A white electrical box closes the front of a cutting machine, and it needs one coloured trim piece that carries the maker's green from the front round onto the side. Widths are from the machine's centre line and heights from the floor. The front is flat from -990, then turns a vertical corner of 98 mm outside radius into a side face at 1203, which runs back 328 mm from the front. A seam between a removable front panel and the fixed corner panel lies at 1094. The box starts at 180, and a polished rim begins at 835. Most of the front should stay white. The trim carries no load but gets wiped and brushed against. The yearly number is 120.

The one trim that is asked for is made as one piece and goes on as two parts, with a 2 mm gap between them from 1093 to 1095. A single piece, taped to both panels, would tie the removable front panel to the fixed corner panel, and the front panel couldn't come off unless the trim were peeled away. A joint in a narrow coloured line shows, so the gap lies in line with the panels' own seam and carries it on up to the rim.

It is 2 mm DC01, laser cut, rolled once round the corner to a 98 mm inside radius, and powder coated green. Through all this two tabs, each 3 mm high, bridge the gap, so that the parts stay together and their green matches. Then the band is bent to and fro at the gap until both tabs snap, and their stubs are filed flush and touched up against rust. This comes before taping, since a tab left whole would tie the panels together again. Acrylic foam tape holds each part to its own panel. They are taped on with both panels in place, so that the band runs level across the gap. Once the polished rim is lifted off, the front panel draws off forward with its own part on it.

Under the polished rim runs a band 68 mm high, from 767 to 835, across the front, parted at the upper end of the seam, and back along the side. At the left end it widens into a field 465 mm wide that reaches the bottom edge, so the colour has one clear place and the rest stays white. The inner corner between field and band has a 75 mm radius.

In the field are five rows of four holes, which shrink upward from 40 to 5 mm and show the white panel behind. They cost only laser time. The sheet is stiff enough to lie flat on the panels without folded edges, which would hold it off them.

The model, in CadQuery:

```python
"""Fascia. x points forward, with the trim's front face at 2050; y is the width from the centre line and z the height from the floor."""

import cadquery as cq

SHEET = 2
END_X = 2050
SIDE_Y = 990
SKIRT_Z = 180
BAY_X = 1720
WING_Y = 1205
WING_R = 100
SEAM_Y = 1095  # where the corner panel begins; the front panel ends 2 short of it
SLITS = ((767, 783), (786, 816), (819, 835))  # heights of the gap at the seam; the two tabs between them are snapped before taping
BAND_Z, FIELD_Y, FIELD_R = (767, 835), -525, 75
DOT_Y, DOT_PITCH, DOT_ROWS = -918, 111, ((260, 40), (341, 32), (432, 20), (542, 10), (664, 5))

# The front box's plan, from the front round the corner to its back wall
fascia = (
    cq.Workplane("XY", origin=(0, 0, SKIRT_Z))
    .moveTo(END_X, -SIDE_Y)
    .lineTo(END_X, WING_Y - WING_R)
    .tangentArcPoint((END_X - WING_R, WING_Y), relative=False)
    .lineTo(BAY_X, WING_Y)
    .lineTo(BAY_X, WING_Y - SHEET)
    .lineTo(END_X - WING_R, WING_Y - SHEET)
    .tangentArcPoint((END_X - SHEET, WING_Y - WING_R), relative=False)
    .lineTo(END_X - SHEET, -SIDE_Y)
    .close()
    .extrude(BAND_Z[1] - SKIRT_Z)
)

field = (
    cq.Workplane("YZ", origin=(BAY_X, 0, 0))
    .moveTo(FIELD_Y, 0)
    .lineTo(WING_Y + 1, 0)
    .lineTo(WING_Y + 1, BAND_Z[0])
    .lineTo(FIELD_Y + FIELD_R, BAND_Z[0])
    .tangentArcPoint((FIELD_Y, BAND_Z[0] - FIELD_R), relative=False)
    .close()
    .extrude(END_X - BAY_X)
)
fascia = fascia.cut(field)

for low, high in SLITS:  # parted at the seam, so that the front panel comes off
    slit = (
        cq.Workplane("YZ", origin=(BAY_X, 0, 0))
        .center(SEAM_Y - 1, (low + high) / 2)
        .rect(2, high - low)
        .extrude(END_X - BAY_X)
    )
    fascia = fascia.cut(slit)

for z, d in DOT_ROWS:
    dots = (
        cq.Workplane("YZ", origin=(END_X, 0, 0))
        .pushPoints([(DOT_Y + k * DOT_PITCH, z) for k in range(4)])
        .circle(d / 2)
        .extrude(-SHEET)
    )
    fascia = fascia.cut(dots)

result = fascia
```
